Bright ceiling lights and skylights in an airport hall cause glare on a camera's front glass. A shade goes over the pod, and the lamp pod beside it gets the same one.

From the pod's axis and mid-length:
- Pod: round, 105 mm outside. Its tube ends 70 mm to the rear, and the cap behind it at 78 mm; the front glass is at 78 mm.
- Fixing: four M3 threads in the pod, 30 degrees either side of the top, 40 mm ahead and behind, with spacers 8 mm high.
- The head's housing is a flat wall, 55 mm from the axis on one side. The pod tilts past it.
- Views to keep clear: the camera's through a 56 mm glass, and the lamp's 25 degree beam through a 78 mm one.
- Someone may pull down on the front edge with 100 N.
- 120 a year, left and right alike.

A rolled sheet that follows the pod needs no forming tool. It is 2 mm 5052, cut flat with its holes, rolled to 60.6 mm inside radius, tumbled because people can touch the edges, and powder-coated. Its four corners sit at face height, and tumbling would only dull square ones, so the flat cut gives each a 5 mm radius.

The wall beside it fixes how far it wraps. At 59 degrees either side of the top, the outer edge is 62.6 × sin 59 = 53.7 mm from the axis, which passes the housing with 1.3 mm to spare. Wrapping both sides equally lets one part serve left and right.

It starts level with the rear end of the pod's tube, 8 mm short of the cap's face, and runs 24 mm beyond the glass. From the middle of the glass it hides lights higher than about 68 degrees. A longer hood would hide more, but would come closer to the lamp's beam and give a hand more leverage.

A pull of 100 N at the front edge acts 62 mm ahead of the front screws. The two rear screws share 100 × 62/80 = 78 N, and the curve stiffens the sheet.

CAD program (build123d, mm):

```python
"""Sunshade. The origin is on the pod's axis at mid-length; z points ahead and y up."""

import math
from build123d import *

MAST_R = 143
POD_D = 105
POD_HALF = 70
SHADE_R, SHADE_T, SHADE_ANGLE, SHADE_FRONT, SHADE_SCREW, SHADE_SPREAD = 60.6, 2, 59, 102, 40, 30
SHADE_CORNER = 5  # the corners stand at face height


def sin(a):
    return math.sin(math.radians(a))


def cos(a):
    return math.cos(math.radians(a))


def grid(x, y):
    return [(u, v) for u in (-x, x) for v in (-y, y)]


def rod(d, start, way, length):
    return Solid.make_cylinder(d / 2, length, Plane(start, z_dir=way))


def tube(d, z0, z1, x=0, y=0):
    return rod(d, (x, y, z0), (0, 0, 1), z1 - z0)


def facing(point, way, across=None):
    """A place whose +z points the given way."""
    return Location(Plane(point, across, way) if across else Plane(point, z_dir=way))


CUT = Mode.SUBTRACT


def radial(angle, z, r=MAST_R):
    """A place on a round skin of radius r about z, with +z outward; the angle is from +x."""
    return facing((r * cos(angle), r * sin(angle), z), (cos(angle), sin(angle), 0))


SHADE_FIX = [(90 + a, z) for a, z in grid(SHADE_SPREAD, SHADE_SCREW)]  # angle and place along the pod; its threads are blind, the shade's holes go through
SHADE_SEATS = [radial(a, z, POD_D / 2) for a, z in SHADE_FIX]

with BuildPart() as shade:
    with BuildSketch(Plane.XY.offset(-POD_HALF)):
        with BuildLine():
            CenterArc((0, 0), SHADE_R + SHADE_T / 2, 90 - SHADE_ANGLE, 2 * SHADE_ANGLE)
        trace(line_width=SHADE_T)
    extrude(amount=POD_HALF + SHADE_FRONT)
    fillet([e for e in shade.edges() if abs(e.length - SHADE_T) < 0.01], SHADE_CORNER)  # before the holes, whose seams are as short
    add([place * tube(3.4, 0, 15) for place in SHADE_SEATS], mode=CUT)

result = shade.part
```
